- A fixed thread in a drone's plastic body, for the screws of its removable hatches.
- The body is 3.8 mm thick, with an 8 mm hole at each screw.
- Hole centres lie at least 10 mm from the edge of the hatch's opening.
- The hatch must stop 2 mm off the body's outside, where it squeezes a foam seal.
- M4 screws reach up to 6 mm below the hatch's inner face, and are tightened to about 1.5 N m.
- Nobody can hold the piece from inside during service.
- No water may follow the screw into the body.
- Opened often, in rain and soot.
- 26 per aircraft, 1,560 a year.

Plastic 3.8 mm thick can't hold an M4 thread that is opened often, so each screw gets a metal boss bonded in from behind. Its 7.85 mm neck passes the shell and stands 2 mm proud. The hatch lands on that face, so no one can crush the seal.

Behind the shell a 19 mm shoulder takes the screw's pull directly. It also gives 233 mm² of bond against turning: 1.5 N m makes about 1.2 MPa in the glue, low for epoxy. A radius of 9.5 mm stays just inside the opening's edge.

The hole is blind. The thread is 8 mm deep for a 6 mm screw, the drill stops at 11 mm, and 3 mm of the 14 mm length stays closed against water. 6061 turns, drills and taps in one chucking, then is parted off the bar.

CAD program (FreeCAD, mm):

```python
"""Hatch boss. Tapped M4 blind, so that no water follows the screw; it stops the seal's squeeze."""

import FreeCAD as App
import Part
from FreeCAD import Vector

SMALL_EDGE = 0.3
SKIN = 3.8
GLUE_LINE = 0.1
SEAL_FITTED = 2
HATCH_BOSS_HOLE, HATCH_BOSS_D, HATCH_BOSS_L, HATCH_BOSS_THREAD, HATCH_BOSS_DRILLED = 8, 19, 14, 8, 11


def lathe_part(profile):
    """A profile of (diameter, z) revolved about Z."""
    points = [Vector(d / 2, 0, z) for d, z in profile]
    face = Part.Face(Part.makePolygon(points + points[:1]))
    return face.revolve(Vector(0, 0, 0), Vector(0, 0, 1), 360)


def hatch_boss_profile():
    """From the face that the hatch is screwed on; z = 0 is the shell's outside, and the shoulder is bonded behind the shell."""
    neck = HATCH_BOSS_HOLE - 0.15
    return [(neck - 2 * SMALL_EDGE, SEAL_FITTED), (neck, SEAL_FITTED - SMALL_EDGE), (neck, -SKIN - GLUE_LINE), (HATCH_BOSS_D, -SKIN - GLUE_LINE), (HATCH_BOSS_D, SEAL_FITTED - HATCH_BOSS_L)]


profile = hatch_boss_profile()
boss = lathe_part([(0, SEAL_FITTED), *profile, (0, profile[-1][1])])
top, down = Vector(0, 0, SEAL_FITTED), Vector(0, 0, -1)
boss = boss.cut(Part.makeCylinder(4 / 2, HATCH_BOSS_THREAD, top, down))
boss = boss.cut(Part.makeCylinder(3.3 / 2, HATCH_BOSS_DRILLED, top, down))

result = boss
Part.show(result)
```
